- Purpose: the shop's crane lifts a finished alternator by this one point, to offer it to its engine.
- Datum: shaft axis, z up. x counts from the engine's housing face and is negative toward the free end.
- It stands on top of the alternator's steel shell, 716 mm in outside diameter and 8 mm thick, at x −560. The core's middle is at x −550.
- Room along the shaft: a frame round the leads ends at x −790, and a bracket starts at x −515.
- A shackle goes through it, and the pull is vertical.
- Load: the alternator weighs about 1750 kg, an estimate to be checked on the scales. With a factor of two for the crane's jerk, that is 1750 × 9.81 × 2 = 34 kN.
- It stays on the machine, inside a ventilated enclosure.
- Quantity: 400 a year.

One lug must carry 34 kN from a round shell. I cut it from 20 mm S235 plate by laser and weld it on. It needs no bending or machining, because the laser also cuts the curved foot and the hole.

- The foot follows the shell's 358 mm radius, so the weld has no wide gap to fill. It is about 157 mm across, which gives 34,000 / (157 × 20) = 11 MPa in the plate.
- The hole is 50 mm, with its centre 55 mm above the shell's crest. That leaves 30 mm of metal over it and 30 mm of height under it for the shackle.
- In the plate, the metal over the hole is the most heavily loaded. It shears on two planes: 34,000 / (2 × 30 × 20) = 28 MPa, far below the 130 MPa at which S235 of this thickness yields in shear.
- The weld is a 6 mm fillet along both faces of the foot, with a throat of 4.2 mm: 34,000 / (2 × 157 × 4.2) = 26 MPa.
- The shell is likelier to give than the plate. It is only 8 mm thick, and the pull bends it outward at the two ends of the foot, which these sums do not cover. Before any alternator hangs from its lug, the first one must be pulled with 34 kN while the frame is held down: the shell must spring back, and the weld must show no crack.
- The sides taper upward from the foot, and the two top corners are rounded to 40 mm.

CAD program (CadQuery, mm):

```python
"""Alternator lug.

The shaft axis is y = z = 0, with z up. x = 0 is the middle of the plate,
which stands at x -560 on the alternator.
"""

import cadquery as cq

FRAME_D = 716
LUG_T = 20
LUG_HOLE = 50

top = FRAME_D / 2 + 110

lug = (
    cq.Workplane("YZ")
    .polyline([(90, 300), (50, top), (-50, top), (-90, 300)])
    .close()
    .extrude(LUG_T / 2, both=True)
    .edges("|X")
    .edges(">Z")
    .fillet(40)
)

frame = cq.Workplane("YZ").circle(FRAME_D / 2).extrude(LUG_T / 2, both=True)
bore = (
    cq.Workplane("YZ")
    .center(0, top - 55)
    .circle(LUG_HOLE / 2)
    .extrude(LUG_T / 2, both=True)
)

result = lug.cut(frame).cut(bore)
```
